This is the stiff base of the lower back cushion on a rehabilitation bed that tilts from level to 85°. Dimensions run from the cushion's centre, x toward the head.

- It rests on two frame edges, each 12 mm wide, 168 to 180 mm either side of the centre line, and on two cross straps 40 mm wide at x = -102 and +160. All tops are level.
- The straps have 6.6 mm holes on their centre lines, 90 mm either side of the middle. Fastenings are reached only from below.
- Neighbouring cushions begin at x = -225 and +200.
- The finished cushion, padding included, stands 33 mm above the frame.
- Load: 1,000 N, spread.
- Ten a year.

Plywood 12 mm thick is stiff enough and leaves 21 mm for padding and cover. Taking the frame edges alone as supports, 348 mm apart, 1,000 N gives 1,000 × 348 / 8 = 43,500 N mm. Over a section 384 mm wide that is 4.7 MPa, low for plywood.

The board measures 384 × 368 mm. It covers both frame edges, and ends 8 mm short of the next cushion at the head. Corners have a 24 mm radius, so that a cover can be drawn round them without a sharp fold.

Four 7.5 mm holes match the straps and take M6 tee nuts from above. Their 10 mm barrels stay inside the thickness, and the screws go in from below. A router cuts holes and outline in one clamping, with no tool to pay for.

The model, in FreeCAD:

```python
"""Back board."""

import FreeCAD as App
import Part
from FreeCAD import Vector

FRAME_STRAPS_X = (345, 607)
BACK_STRAPS_X = (870, 1150)
PAD_SCREW_U = 90
BOARD_T = 12
SKIN_T = 1
PAD_R = 25
PADS = {"Head": (647, 1232, 185), "Back": (254, 640, 185), "Leg": (-98, 222, 130), "Calf": (-440, -104, 80)}  # first x, last x and half width of each cushion; x here, as for the straps, runs from the bed's tilt axis
CALF_SCREW_U = 52
SIDES = {-1: "left", 1: "right"}


def disc(at, d):
    x, y = at
    return Part.makeCylinder(d / 2, BOARD_T, Vector(x, y, 0))


def pad_outline(pad, inset):
    x0, x1, u = PADS[pad]
    x, y, r = (x1 - x0) / 2 - inset, u - inset, PAD_R - inset
    up = Vector(0, 0, 1)
    return Part.Wire([
        Part.makeLine(Vector(-x + r, -y, 0), Vector(x - r, -y, 0)),
        Part.makeCircle(r, Vector(x - r, -y + r, 0), up, 270, 360),
        Part.makeLine(Vector(x, -y + r, 0), Vector(x, y - r, 0)),
        Part.makeCircle(r, Vector(x - r, y - r, 0), up, 0, 90),
        Part.makeLine(Vector(x - r, y, 0), Vector(-x + r, y, 0)),
        Part.makeCircle(r, Vector(-x + r, y - r, 0), up, 90, 180),
        Part.makeLine(Vector(-x, y - r, 0), Vector(-x, -y + r, 0)),
        Part.makeCircle(r, Vector(-x + r, -y + r, 0), up, 180, 270),
    ])


def pad_screws(pad):
    middle = (PADS[pad][0] + PADS[pad][1]) / 2
    places = {"Head": [x - middle for x in BACK_STRAPS_X], "Back": [x - middle for x in FRAME_STRAPS_X]}.get(pad, (-110, 110))
    return [(x, s * (CALF_SCREW_U if pad == "Calf" else PAD_SCREW_U)) for x in places for s in SIDES]


pad = "Back"

part = Part.Face(pad_outline(pad, SKIN_T)).extrude(Vector(0, 0, BOARD_T))
for at in pad_screws(pad):
    part = part.cut(disc(at, 7.5))

result = part
Part.show(result)
```
